Four conductors enter an ion source through its earthed vacuum plate. This part keeps each of them off the plate and forms part of the vacuum wall. We build 40 sources a year, so 160 pieces.

Distances count from the plate's vacuum face.

- Plate: 26 mm thick, 20 mm hole.
- Earthed steel sleeve: a brazed socket of 16.05 mm bore, from 15 to 20 mm on the vacuum side.
- Live copper cap: a brazed socket of 16.05 mm bore, 5 mm deep, with its floor 47 mm out on the air side.
- Conductor: 6.35 mm across, along the axis, sealed only in the cap.
- Room on the vacuum side: 60 mm.

The conductors carry up to 1,200 V DC, or about 1,100 V at 1.8 MHz with 28 A. Expect brazing at about 800 °C, bakes at 150 °C, and 1 bar from outside against 1e-7 mbar.

Alumina insulates at 1.8 MHz with little loss, stands the braze and lets no gas through. A plain tube is enough: fired, then ground to 16 mm so that the braze gap in both sockets is 0.05 mm on the diameter. Only the two bands that are brazed get a metal coating.

The length is 85 mm. On the air side the tube stands 21 mm out of the plate; the cap covers 5 mm, which leaves 16 mm between live cap and earthed plate. On the vacuum side it ends 38 mm in, 18 mm past the sleeve. That bare length separates the conductor from the sleeve's edge.

The bore is 8 mm. It leaves 0.8 mm round the conductor, so the two can grow differently without touching, and the space down to the cap can pump out. The wall is then 4 mm. There are no threads or steps, which in a ceramic would start cracks.

CAD program (FreeCAD, mm):

```python
"""Insulator. Z = 0 is the end in the live cap, 47 mm out from the plate's vacuum face; Z runs toward the vacuum side."""

import FreeCAD as App
import Part
from FreeCAD import Vector

CERAMIC_D = 16
INSULATOR_BORE = 8
INSULATOR_L = 85

body = Part.makeCylinder(CERAMIC_D / 2, INSULATOR_L)
bore = Part.makeCylinder(INSULATOR_BORE / 2, INSULATOR_L)

result = body.cut(bore)
Part.show(result)
```
